Four openings in the side of a drone's open frame each need a closed outer face that also carries a potted speed controller of 26 g, in rain and rotor vibration; that makes 400 a year. Measured from the rear faces of the opening's two posts, the frame's outer edge lies 14 mm outward and must not be passed; the posts have M3 threads 72 mm apart, with 64 mm clear between their bosses and 58 mm of height. The controller is 41 × 30 mm, has two lugs with 3.2 mm holes 49 mm apart, reaches 5 mm below the lugs' seat, and must be fitted, plugged in and cooled from inside the frame.

The box goes in from inside and is left open there, so air and plugs reach the controller while the closed face keeps spray off from outside.

At 400 a year a thin box with bosses suits powder-printed PA12. It is printed on edge, so that its face stays flat.

The body is 63 × 51 mm, which leaves 0.5 mm to the post bosses on each side. It reaches 9 mm outward, so its face stands 5 mm behind the frame's edge. Walls are 1.2 mm. A 2 mm flange, 90 mm long, bears on the posts and takes two M3 screws through 3.4 mm holes.

Two 7 mm bosses rise from the floor to 1.5 mm behind the posts' faces, with 2.3 mm holes for thread-forming screws. The controller's underside then hangs 4.3 mm clear of the box's floor.

The part in FreeCAD (millimetres):

```python
"""Bay box. z = 0 bears on the posts' rear faces; +z points into the frame, so outward is -z."""

import FreeCAD as App
import Part
from FreeCAD import Vector

M3_CLEAR = 3.4
PILOT_29 = 2.3
BAY_POST = 36
BOX_SEAT = 14  # rear face of the posts, behind the outer edge
BOX_H, BOX_WALL, BOX_FLANGE, BOX_FLANGE_OVER = 51, 1.2, 2, 9
BAY_BOX_W, BAY_BOX_FACE = 63, -5
ESC_PITCH = 49
ESC_SEAT = 1.5
width = BAY_BOX_W
face = BAY_BOX_FACE
post = BAY_POST


def rounded_box(length, height, amount, radius, z):
    """Box centred on the z axis, standing on z, with its upright edges rounded."""
    block = Part.makeBox(length, height, amount, Vector(-length / 2, -height / 2, z))
    upright = [e for e in block.Edges if e.BoundBox.ZLength > amount / 2]
    return block.makeFillet(radius, upright)


depth = BOX_SEAT + face
box = rounded_box(width, BOX_H, depth, 2, -depth)
box = box.makeChamfer(0.8, [e for e in box.Edges if e.CenterOfMass.z < -depth + 0.01])
flange = rounded_box(2 * (post + BOX_FLANGE_OVER), BOX_H, BOX_FLANGE, 2, 0)
box = box.fuse(flange).removeSplitter()
box = box.cut(rounded_box(width - 2 * BOX_WALL, BOX_H - 2 * BOX_WALL, depth + BOX_FLANGE, 1, BOX_WALL - depth))

# bosses of the speed controller
boss_height = depth - BOX_WALL + ESC_SEAT
bosses = []
for x in (-ESC_PITCH / 2, ESC_PITCH / 2):
    base = Vector(x, 0, BOX_WALL - depth)
    boss = Part.makeCylinder(3.5, boss_height, base)
    bosses.append(boss.cut(Part.makeCylinder(PILOT_29 / 2, boss_height, base)))
box = box.multiFuse(bosses).removeSplitter()

for x in (-post, post):
    box = box.cut(Part.makeCylinder(M3_CLEAR / 2, BOX_FLANGE, Vector(x, 0, 0)))

result = box
Part.show(result)
```
